This part forms the front, floor and rear of an indoor instrument box; 600 a year. Datum: centre of the mounting face, x right, y rear, z up, in mm.

- The floor rests on mounting plates at z = 2. The rim, at z = 103, presses the lid's gasket.
- End plates 149.4 wide, lower corners R3, are welded in between front and rear, outer faces at x = ±76.2.
- Front (x, z): connector, 22.2 diameter, at (−53.3, 76); its M3 screws at (−64.8, 87.5) and (−41.8, 64.5).
- Rear: inlet snapping into a 27.5 × 32 opening in a 1.5 panel, at (46.5, 30); selector window 8 × 14 at (10, 31.5), M3 screws 16.5 above and below; M3 posts at (−7, 59), (66, 59), (27, 15), (66, 15); M4 clinch studs at (−49, 14), (−49, 88).
- Floor (x, y): M4 clinch studs at (18, 57), (−9, 57).
- Pipes load each end plate with 200 N, up to 44.5 out.

The inlet's snaps settle the sheet: 1.5 mm. Around end plates 149.4 mm wide that makes the box 152.4 mm from front to back.

I fold front, floor and rear as one U from laser-cut steel. It needs only two bends, and the seams lie at the end plates, which have to be welded in anyway. They also brace the U against the pipe loads. The inside bend radius is 3 mm, to match the plates' corners.

All openings are cut in the flat, so none may be pulled out of shape by a bend. The lowest edge in the rear wall is at z = 12, and the bend ends at 6.5, which leaves 5.5 mm. M3 screws get 3.4 mm holes, clinch studs 4 mm holes, and the connector 22.6 mm, 0.4 over its diameter. The rectangular openings have 1 mm corners. The top stays a plain cut edge, which presses a narrow line into the gasket.

The model, in OpenSCAD:

```openscad
// Body. Front, floor and rear, folded as one U.

$fn = 96;
eps = 0.01;

CLEAR_3 = 3.4;  // clearance hole
BOX = 152.4;
BOX_H = 101;
SHEET = 1.5;
BOX_R = 3;
FLANGE_T = 2;
WALL = BOX / 2;
INSIDE = BOX / 2 - SHEET;
FLOOR = FLANGE_T + SHEET;
POSTS = [[-7, 59], [66, 59], [27, 15], [66, 15]];  // x and z on the rear wall
INLET_AT = [46.5, 30];
INLET_CUT = [27.5, 32];
SELECTOR_AT = [10, 31.5];
SELECTOR_CUT = [8, 14];
SELECTOR_PITCH = 33;
TRANSFORMER_AT = [-49, 51];
TRANSFORMER_PITCH = 74;
WIRE_STUDS = [[18, 57], [-9, 57]];
SOCKET_AT = [-53.3, 76];
SOCKET_HOLE = 22.6;
SOCKET_PITCH = 23;
SOCKET_SCREWS = [for (s = [-1, 1]) SOCKET_AT + [s, -s] * SOCKET_PITCH / 2];
SELECTOR_SCREWS = [for (s = [-1, 1]) SELECTOR_AT + [0, s * SELECTOR_PITCH / 2]];
FEET = [for (s = [-1, 1]) TRANSFORMER_AT + [0, s * TRANSFORMER_PITCH / 2]];

module rounded_rectangle(size, r) {
    offset(r = r)
        square([size[0] - 2 * r, size[1] - 2 * r], center = true);
}

module circles(points, d) {
    for (p = points)
        translate(p)
            circle(d = d);
}

module front_holes() {
    translate(SOCKET_AT)
        circle(d = SOCKET_HOLE);
    circles(SOCKET_SCREWS, CLEAR_3);
}

module rear_holes() {
    translate(INLET_AT)
        rounded_rectangle(INLET_CUT, 1);
    translate(SELECTOR_AT)
        rounded_rectangle(SELECTOR_CUT, 1);
    circles(concat(POSTS, SELECTOR_SCREWS), CLEAR_3);
    circles(FEET, 4);
}

module floor_holes() {
    circles(WIRE_STUDS, 4);
}

// The U, y and z: the lower half of a rounded tube
module profile() {
    translate([0, FLANGE_T + BOX_H])
        intersection() {
            difference() {
                rounded_rectangle([BOX, 2 * BOX_H], BOX_R + SHEET);
                rounded_rectangle([2 * INSIDE, 2 * (BOX_H - SHEET)], BOX_R);
            }
            translate([-BOX, -2 * BOX_H])
                square([2 * BOX, 2 * BOX_H]);
        }
}

module body() {
    difference() {
        rotate([90, 0, 90])
            linear_extrude(2 * WALL, center = true)
                profile();

        // front wall, at -y
        rotate([90, 0, 0])
            linear_extrude(WALL + eps)
                front_holes();

        // rear wall, at +y
        mirror([0, 1, 0])
            rotate([90, 0, 0])
                linear_extrude(WALL + eps)
                    rear_holes();

        linear_extrude(FLOOR + eps)
            floor_holes();
    }
}

body();
```
